- Carries one end of a tine's 40 mm pivot pin in the tine's side plate. The pin is locked to the tine and doesn't turn in this part.
- Datum: the pin's axis and the tine's mid-plane.
- Side plate: 12 mm thick, from 92 to 104 mm off the mid-plane. Its hole is cut to suit.
- Inside: a bush flange of the body ends 91 mm off the mid-plane and turns against the tine.
- Outside: a reinforcing plate leaves a circle of 86 mm free round the axis. The pin's retaining plate lies flat at 116 mm.
- Load: 73 kN radially, half of the pivot's worst reaction.
- Both ends of the pin must line up after the tine is welded.
- Outdoors, in grit; 2,400 a year.

In the bare 12 mm side plate the pin would press with 73,000 / (40 x 12) = 152 MPa. A boss 24 mm long, with 22 mm of bore between its chamfers, brings that down to 83 MPa.

It is turned from S355, so it welds to the plate without preheat. A spigot of 56 mm fills the plate's thickness and ends flush inside, clear of the turning bush flange. The 72 mm collar outside sets the depth by its shoulder and leaves 7 mm all round to the reinforcing plate, where the torch reaches the seam. The collar is 12 mm thick, which puts its face at 116 mm for the retaining plate.

Welding pulls the side plates out of line. The 40 mm bore is therefore finished after welding, drilled and honed together with the boss opposite.

CAD program (CadQuery, mm):

```python
"""Pivot boss. z runs outward along the pin's axis; z = 0 is the side plate's outer face, 104 mm off the tine's mid-plane."""

import cadquery as cq

SIDE_T = 12
BOSS_D, BOSS_SPIGOT, BOSS_T = 72, 56, 12
PIVOT_PIN_D = 40

result = (
    cq.Workplane("XY")
    .circle(BOSS_D / 2)
    .extrude(BOSS_T)
    .faces("<Z")
    .workplane()
    .circle(BOSS_SPIGOT / 2)
    .extrude(SIDE_T)
    .faces(">Z")
    .workplane()
    .hole(PIVOT_PIN_D)
    .faces("<Z or >Z")
    .edges()
    .chamfer(1)
)
```
